- Each castor of a self-driving wheelchair hangs from a horizontal steel arm. This part closes the arm's rear end and keeps its section from distorting.
- The arm is a 100 × 30 mm box tube with 3 mm walls and 4 mm outer corner radii, cut square. Datum: the centre of that end.
- A strut meets the underside over the last 40 mm of the arm, 32 mm to one side of its centre.
- The castor pushes up with 1,200 N, at most 177 mm ahead of the strut's middle. That is 212 N m, and the arm is bent hardest over the strut.
- Dry indoor air, wet cleaning. 100 a year.

An open tube end is weakest just where this one is loaded: the strut pushes on one wall while the arm bends over it. A plate across the end ties all four walls together and keeps water out.

I cut it by laser from 3 mm S235, the same thickness as the arm's walls, so both sides of the weld heat alike. The plate is 98 × 28 mm, 1 mm inside the tube's outline all round. That step gives a fillet weld somewhere to lie without standing out past the arm. The corners have a 3 mm radius, which keeps the same 1 mm step round the tube's 4 mm corners.

It has no holes and is the same on both faces, so one blank serves either arm and can't be fitted the wrong way round.

The part in OpenSCAD (millimetres):

```openscad
// Arm cap. Closes the arm over the strut, where it is bent hardest.

$fn = 96;

ARM_W = 100;
ARM_H = 30;
ARM_WALL = 3;

outline = [ARM_W - 2, ARM_H - 2];
t = ARM_WALL;
radii = 3;

// A rectangle with rounded corners.
module shape(size, r) {
    offset(r = r)
        square([size.x - 2 * r, size.y - 2 * r], center = true);
}

linear_extrude(height = t)
    shape(outline, radii);
```
